Guests' orders in a delivery robot's cabin sometimes have to be kept apart. Design a loose upright divider that staff pull out forwards by hand and wash.

Lengths are from the cabin's mouth, heights from the floor there.
- The back wall is 251 mm behind. The cabin is 298 mm high at the mouth; towards the back, floor and ceiling each close in by 4.4 mm.
- Guide beads on floor and ceiling leave a gap of 6.6 mm at the mouth and 4.9 mm at the back. They begin 8 mm behind the mouth, run to the back wall, and stand 2.6 mm high at the front and 3.4 mm at the back. Two ribs on the back wall stand out 18 mm and leave 5 mm.
- A lamp on the back wall stands out 13.5 mm, from 266 mm up.
- The shut doors are 145 mm ahead at the floor, 131 mm at half height and 105 mm at the top.
- Goods lean on it with 10 N; it may bow 5 mm.
- 6,000 a year.

A flat ABS moulding is light, washable and cheap at this volume. At 4 mm its edges slide through the narrowest gap, 4.9 mm. Held at floor and ceiling along some 240 mm, a sheet of 4 mm all over would bow 10 × 290³ / (48 × 2,200 × 1,280) = 1.8 mm under goods that lean on it between the beads.

Ahead of the beads the divider stands free, and there 4 mm would be too weak. Goods that lean on the front edge at half height, 136 mm ahead of the beads, would bow it along its length by about 10 × 136² × (244 + 136) / (3 × 2,200 × 1,550) = 6.9 mm. The beads hold it only at floor and ceiling, so where they begin it would also bow over its height, which adds about 1.8 × (380 / 244)² = 4.4 mm at the front edge. Together that is 11.3 mm, 6.3 mm more than allowed. It is therefore 6 mm thick, which brings this down to about 11.3 × (4 / 6)³ = 3.3 mm; 5 mm would still leave 5.8 mm. Only a strip 10 mm wide along the lower and upper edges, and one 25 mm wide along the back edge, stay at 4 mm to run in the beads and ribs. The thicker sheet cools about twice as long in the mould, which 6,000 a year allow.

The outline follows the cabin. The lower and upper edges close in towards the back with the floor and ceiling. A notch in the upper rear corner passes 3 mm under the lamp and 2.5 mm ahead of it. The front edge reaches 137 mm beyond the mouth at the floor and 98 mm at the top, so it divides the space almost up to the doors without touching them.

A grip slot of 70 × 20 mm near the front edge, at half height, takes the fingers and lets the divider be drawn straight out. All edges and steps have 1° of draft, so a simple two-part mould releases it.

CAD program (CadQuery, mm):

```python
"""Partition. x points forward, and the cabin's mouth lies at x = 106; z points up from the floor at the mouth."""

from math import radians, tan
import cadquery as cq

CABIN_H = 298
CABIN_BACK = -145
CABIN_MOUTH = 106
PARTITION_T = 6
EDGE_T, EDGE_W, BACK_W = 4, 10, 25  # thinner strips run in the beads and in the back wall's ribs
LAMP_Z = 280
LAMP_HOOD = 14  # the lamp's front lip hangs so far below LAMP_Z


def outline(points):
    """A polygon through (u, v), or (u, v, r) for a rounded corner."""
    corners = [p[:2] for p in points]
    sketch = cq.Sketch().polygon(corners + corners[:1])
    for u, v, r in (p for p in points if len(p) == 3):
        sketch = sketch.vertices(cq.selectors.NearestToPointSelector((u, v, 0))).fillet(r).reset()
    return sketch


rise = (CABIN_MOUTH - CABIN_BACK) * tan(radians(1))

# a thin sheet with a thick core, which runs out through the front edge
core = (
    cq.Workplane("XZ")
    .placeSketch(outline([
        (CABIN_BACK + 1 + BACK_W, rise + EDGE_W),
        (CABIN_MOUTH, EDGE_W),
        (260, EDGE_W),
        (260, CABIN_H - 4 - EDGE_W),
        (CABIN_MOUTH, CABIN_H - 1.6 - EDGE_W),
        (CABIN_BACK + 1 + BACK_W, CABIN_H - 1.5 - rise - EDGE_W),
    ]))
    .extrude(PARTITION_T, both=True, taper=1)
)
thickness = cq.Workplane("XY").box(800, EDGE_T, 800).union(core)

part = (
    cq.Workplane("XZ", origin=(0, PARTITION_T / 2, 0))
    .placeSketch(outline([
        (CABIN_BACK + 1, rise),
        (CABIN_MOUTH, 0),
        (243, 0, 6),
        (235, 150, 300),
        (204, CABIN_H - 3, 6),
        (CABIN_MOUTH, CABIN_H - 1.6),
        (CABIN_BACK + 16, CABIN_H - 1.5 - rise),
        (CABIN_BACK + 16, LAMP_Z - LAMP_HOOD - 3, 4),
        (CABIN_BACK + 1, LAMP_Z - LAMP_HOOD - 3),
    ]))
    .extrude(PARTITION_T, taper=1)
)
grip = (
    cq.Workplane("XZ", origin=(205, PARTITION_T / 2, 150))
    .slot2D(70, 20, 90)
    .extrude(PARTITION_T, taper=-1)
)

result = part.cut(grip).intersect(thickness)
```
